- Draws about 0.35 m³/s of cooling air through an alternator and throws it out sideways.
- Datum: the face of a collar on the shaft, distances toward the engine.
- Shaft: 80.08 mm, from the collar to a drive hub at 80 mm. The key is 22 mm wide and its top is 45 mm from the axis.
- Air arrives from the collar's side through a fixed sheet baffle with a 316 mm hole. The baffle's near face is at 23 mm.
- From 74 mm on, outside 155 mm radius, the space stays free for fitting coupling bolts.
- The housing is later slid over the fan through a 440 mm opening. Its air windows surround the fan.
- Speed 1,800 rpm, and it must survive 2,250.
- One per alternator, 1,200 a year.

I cast it in A356 aluminium. Sand suits the shape, and 1,200 a year wouldn't repay a die. The bore and faces are turned, the keyway is broached, and the fan is balanced.

A plate 420 across and 8 thick closes the engine side, so the vanes draw through the baffle. It passes the housing's 440 opening with 10 to spare all round. Its front, at 72, stays behind the coupling bolts' space.

Twelve straight vanes stand 38 high, with 3 of clearance to the baffle. They start at 125 radius, inside the baffle's hole, and end at 204. Their outlet is 2π x 0.204 x 0.038 = 0.049 m², so the air moves outward at about 7 m/s, while the vanes carry it round at up to 38. They taper toward their tips, so the pattern draws from the sand.

The boss fills the 80 between collar and hub, which fixes the fan endwise. At 112 across, it keeps 9 of metal over the keyway's corners. At 2,250 rpm a free ring at the rim would see about 2,700 x 49.5² = 6.6 MPa. The tight fit on the shaft loads it more: 0.08 / 80 x 70,000 = 70 MPa round the bore, and more at the keyway's corners. As cast, A356 yields at little over 80, so the casting must be heat-treated to T6, which yields at about 165.

The model, in FreeCAD:

```python
"""Rotor fan. The collar's face is at x = -140, and x runs toward the engine."""

import math
import FreeCAD as App
import Part
from FreeCAD import Vector

X = Vector(1, 0, 0)
DRAFT = 1
CAST_R = 5
ROTOR_FAN_D, FAN_BOSS_D, FAN_PLATE_X, VANES, VANE_R, VANE_H = 420, 112, (-76, -68), 12, (125, 204), 38
LEAD_IN = 1
SHAFT_STEPS = {"fan": (80, (-140, -60))}
KEYS = {"fan": (22, 14, 70, 9)}  # DIN 6885: b, h, l, t1


def lean(height, angle=DRAFT):
    return height * math.tan(math.radians(angle))


def seat_d(name):
    return SHAFT_STEPS[name][0]


def keyway_top(name):
    _, h, _, t1 = KEYS[name]
    return seat_d(name) / 2 + h - t1 + 0.4


def slot(x, r):
    """The outline of a vane at x, with ends of radius r."""
    low, high = VANE_R[0] + 3.5, VANE_R[1] - 3.5
    a, b, c, d = Vector(x, low, -r), Vector(x, high, -r), Vector(x, high, r), Vector(x, low, r)
    return Part.Wire([
        Part.LineSegment(a, b).toShape(),
        Part.Arc(b, Vector(x, high + r, 0), c).toShape(),
        Part.LineSegment(c, d).toShape(),
        Part.Arc(d, Vector(x, low - r, 0), a).toShape(),
    ])


(back, front), (under, over), boss, bore = SHAFT_STEPS["fan"][1], FAN_PLATE_X, FAN_BOSS_D / 2, seat_d("fan") / 2

# Vane, on a foot that sinks into the plate
foot = Part.makeBox(1, VANE_R[1] - VANE_R[0] + 8, 16, Vector(under, VANE_R[0] - 4, -8))
blade = Part.makeLoft([slot(under, 3.5), slot(under - VANE_H, 3.5 - lean(VANE_H, 2 * DRAFT))], True, True)
vane = foot.fuse(blade)
root = []
for e in vane.Edges:
    c = e.CenterOfMass
    if abs(c.x - under) < 0.001 and abs(c.z) < 4 and VANE_R[0] < c.y < VANE_R[1]:
        root.append(e)
vane = vane.makeFillet(3, root)

# Boss and plate
profile = [
    (back, bore + LEAD_IN),
    (back + LEAD_IN, bore),
    (front - LEAD_IN, bore),
    (front, bore + LEAD_IN),
    (front, boss),
    (over, boss + 2),
    (over, ROTOR_FAN_D / 2),
    (under, ROTOR_FAN_D / 2),
    (under, boss + lean(under - back, 2 * DRAFT)),
    (back, boss),
]
points = [Vector(x, 0, r) for x, r in profile]
body = Part.Face(Part.makePolygon(points + points[:1])).revolve(Vector(0, 0, 0), X, 360)
corners = [e for e in body.Edges if isinstance(e.Curve, Part.Circle) and boss + 1 < e.Curve.Radius < boss + 3]
body = body.makeFillet(CAST_R, corners)

vanes = [vane.rotated(Vector(0, 0, 0), X, 360 * k / VANES) for k in range(VANES)]
part = body.multiFuse(vanes).removeSplitter()

key_b = KEYS["fan"][0]
keyway = Part.makeBox(front - back, key_b, keyway_top("fan"), Vector(back, -key_b / 2, 0))
result = part.cut(keyway)
Part.show(result)
```
